Inside each ankle yoke of a small walking robot, something must receive the four screws that hold the sole on. They are M2 countersunk screws, 6 mm long, coming up through a 1.5 mm sole and a 1.5 mm yoke web at x ±4.24, y ±4.24 from the middle of the pattern; the web is flat for 7 mm to the nearer side and 15 mm fore and aft, and the ankle servo above swings to within 4.8 mm of it. The ankle's roll torque of up to 1.36 N·m about the fore-and-aft axis goes through this joint, with the jolts of walking, and four pieces a year are needed.

After sole and web, 3 mm of each screw is left. A 3 mm plate uses all of it as thread, leaves no screw end standing up, and stays 1.8 mm below the swinging servo.

The plate is 5052-H32, laser cut and tapped M2. One tapped plate replaces four loose nuts that nobody could hold inside the yoke. Rolling the foot loads two screws at a time: 1.36 / 0.0085 = 160 N, or 80 N each. Over half the thread's cylinder, π × 2 × 3 / 2 = 9.4 mm², that is about 8.5 MPa, so aluminium threads will do.

At 13 × 24 mm it covers most of the web's flat part. It therefore also spreads the load and stiffens the thin web between the yoke's arms. The corners are rounded to 1.5 mm, and there is a 6 mm hole in the middle.

The part in CadQuery (millimetres):

```python
"""Foot plate."""

import math
import cadquery as cq

M2 = 2


def polar(r, angle, about=(0, 0)):
    return (about[0] + r * math.cos(math.radians(angle)), about[1] + r * math.sin(math.radians(angle)))


HORN_R = 6
HORN_HOLES = [polar(HORN_R, a) for a in (45, 135, 225, 315)]
YOKE_PLATE = (13, 24)
FOOT_PLATE_T = 3
PLATE_BORE = 6

thickness = FOOT_PLATE_T
d = M2

plate = (
    cq.Workplane("XY")
    .box(*YOKE_PLATE, thickness, centered=(True, True, False))
    .edges("|Z")
    .fillet(1.5)
)
holes = (
    cq.Workplane("XY")
    .pushPoints(HORN_HOLES)
    .circle(d / 2)
    .extrude(thickness)
)
bore = cq.Workplane("XY").circle(PLATE_BORE / 2).extrude(thickness)

result = plate.cut(holes).cut(bore)
```
